- The body of an oscillating knife's drive: it holds a small motor, encloses the crank and stands on the neck in which the piston slides.
- Datum: tool axis, top face of the neck's flange; x outboard, y backwards.
- Neck: M16 x 1 thread, 12 mm long, bore on the tool axis.
- Motor: axis along y, 55 mm up; its face is 11 mm in front of the tool axis. Pilot 12 x 2 mm, four M3 threads on a 22 mm circle, body 32 mm across.
- Crank parts sweep a radius of 12.1 mm; the connecting rod hangs 30 mm below. They go in from behind.
- A rear cover carries the shaft's far bearing and must line up with the motor.
- An anti-turn link takes two M3 screws in the outboard side, 8.5 mm up, at y ±6.
- A driver box stands on top: four M3 screws at x ±4.5, y 6.5 and -1.5. The eccentric's set screw is tightened from above at x 0, y 6.5.
- Load: about 70 N, turning with the crank 333 times a second; oil inside.
- 150 a year.

The crank goes in from behind, so the housing is a block with a chamber open at the back: 36 mm wide, 22 mm deep and 73 mm high. The chamber is 23 mm wide and 16.5 mm deep. Round the crank it widens to 26 mm, which leaves 0.9 mm beyond the sweep and side walls of 5 mm.

The front wall is 5.5 mm. The motor's pilot sits in it, and its screws are sunk 3.2 mm from inside, clear of the turning parts. Two 3 mm dowels, pressed in holes that run right through, bring the cover's bearing into line. Below the motor the front stands 0.6 mm proud, up to 38.5 mm. The motor's body begins at 39 mm: a step up to there would leave no gap, and a body slightly over size would not seat. This one stays 0.5 mm clear.

Brass C360 suits the fine M16 thread and the many small M3 ones. Its weight helps too: at about 0.29 kg the block shakes less under 70 N than one of aluminium, and costs 0.2 kg more.

The 5 mm roof has the box's four threads and one plain hole for the set screw's key. Chamber, motor seat and neck thread are cut from three sides.

The model, in CadQuery:

```python
"""Crank housing. Origin: on the tool's axis, underneath. Here x points inboard, against the brief's x: the link's side is at -x."""

import math
import cadquery as cq

SIDES = (-1, 1)
PITCH = {2.5: 0.45, 3: 0.5, 4: 0.7, 5: 0.8, 6: 1, 8: 1.25}  # ISO 261 coarse
TAP_DRILL = {2.5: 2.05, 3: 2.5, 4: 3.3, 5: 4.2, 6: 5, 8: 6.8}
CLEAR = {2.5: 2.9, 3: 3.4, 4: 4.5, 5: 5.5, 6: 6.6, 8: 9}  # ISO 273 medium
COUNTERBORE = {3: 6.2, 4: 8, 5: 9.5, 6: 11, 8: 15}
LEAD_IN = 0.5
SMALL_SINK = 3.2  # for an M3 head
PRESS = 0.02  # a hole is reamed this much under a pin that is pressed in, and over one that locates
FINE = 1
TOOL_PIN_D = 3
CRANK_Z = 231
NECK_THREAD = 16
NECK_THREAD_L = 12
CASE_Z = 176
CASE_W = 36
CASE_H = 73
CASE_D = 22
CASE_STEP_Z = 214.5  # 0.5 below the motor's body
CASE_STEP = 0.6
CASE_DOWEL_X = 15
CASE_DOWEL_Z = 223
CHAMBER_W = 23
CHAMBER_Z = (192, 244)
CHAMBER_R = 3.5
CRANK_ROOM = 26
CASE_WALL = 5.5
CASE_SCREW_X, CASE_SCREW_Z, CASE_TOP_SCREW_X, CASE_TOP_SCREW_Y = 14.75, (197, 243), 4.5, (6.5, -1.5)
KNIFE_MOTOR_PILOT = 12
KNIFE_MOTOR_CIRCLE = 22
LINK_Z = 184.5
LINK_SCREW_Y = (-6, 6)


def corners(offset):
    return [(u * offset, v * offset) for u in SIDES for v in SIDES]


def on_circle(d):
    """Four holes on a bolt circle, at the corners of a square."""
    return corners(d / 2 / math.sqrt(2))


def drill(body, plane, points, d, depth):
    return body.cut(cq.Workplane(plane).pushPoints(points).circle(d / 2).extrude(depth))


def countersink(body, plane, points, d, depth):
    """A cone of 90 degrees, d across at its mouth."""
    cone = cq.Solid.makeCone(d / 2, d / 2 - depth, depth)
    return body.cut(cq.Workplane(plane).pushPoints(points).eachpoint(lambda loc: cone.moved(loc), True))


def seat(body, plane, points, d, depth, lead_in=LEAD_IN):
    """A reamed or bored hole with its lead-in."""
    body = drill(body, plane, points, d, depth)
    return countersink(body, plane, points, d + 2 * lead_in, lead_in)


def tap(body, plane, points, size, depth):
    """A blind thread, drilled three pitches deeper."""
    body = drill(body, plane, points, size, depth)
    return drill(body, plane, points, TAP_DRILL[size], depth + 3 * PITCH[size])


def counterbore(body, plane, points, size, sink, depth):
    body = drill(body, plane, points, CLEAR[size], depth)
    return drill(body, plane, points, COUNTERBORE[size], sink)


w, d, crank, floor = CASE_W / 2, CASE_D / 2, CRANK_Z - CASE_Z, CASE_WALL - CASE_D / 2
roof = CASE_Z + CASE_H - CHAMBER_Z[1]

# The planes that the holes start from; each faces into the part, but for the top
open_side = cq.Plane.named("XZ", origin=(0, d, 0))
chamber_floor = cq.Plane.named("XZ", origin=(0, floor, crank))
motor_side = cq.Plane.named("ZX", origin=(0, -d, crank))
link_side = cq.Plane.named("YZ", origin=(-w, 0, 0))
underside = cq.Plane.named("XY", origin=(0, 0, 0))
top = cq.Plane.named("XY", origin=(0, 0, CASE_H))

housing = cq.Workplane("XY").box(CASE_W, CASE_D, CASE_H, centered=(True, True, False))
housing = housing.union(
    cq.Workplane("XY", origin=(0, -d - CASE_STEP / 2, 0))
    .box(CASE_W, CASE_STEP, CASE_STEP_Z - CASE_Z, centered=(True, True, False))
)
chamber = (
    cq.Workplane(open_side)
    .center(0, sum(CHAMBER_Z) / 2 - CASE_Z)
    .rect(CHAMBER_W, CHAMBER_Z[1] - CHAMBER_Z[0])
    .extrude(d - floor)
    .edges("|Y")
    .fillet(CHAMBER_R)
)
housing = housing.cut(chamber)
housing = drill(housing, open_side, [(0, crank)], CRANK_ROOM, d - floor)
housing = seat(housing, open_side, [(s * CASE_DOWEL_X, CASE_DOWEL_Z - CASE_Z) for s in SIDES], TOOL_PIN_D - PRESS, CASE_D, 0.3)
housing = drill(housing, underside, [(0, 0)], NECK_THREAD, NECK_THREAD_L + 2)  # M16 x 1
housing = drill(housing, underside, [(0, 0)], NECK_THREAD - FINE, CHAMBER_Z[0] - CASE_Z + 2)
housing = seat(housing, motor_side, [(0, 0)], KNIFE_MOTOR_PILOT, CASE_WALL)
housing = counterbore(housing, chamber_floor, on_circle(KNIFE_MOTOR_CIRCLE), 3, SMALL_SINK, CASE_WALL)
housing = tap(housing, open_side, [(s * CASE_SCREW_X, z - CASE_Z) for s in SIDES for z in CASE_SCREW_Z], 3, 9)
housing = tap(housing, link_side, [(y, LINK_Z - CASE_Z) for y in LINK_SCREW_Y], 3, 7)
housing = drill(housing, top, [(s * CASE_TOP_SCREW_X, y) for s in SIDES for y in CASE_TOP_SCREW_Y], 3, -roof)
housing = drill(housing, top, [(0, CASE_TOP_SCREW_Y[0])], CLEAR[3], -roof)  # for the key of the eccentric's set screw; the box's floor closes it

result = housing
```
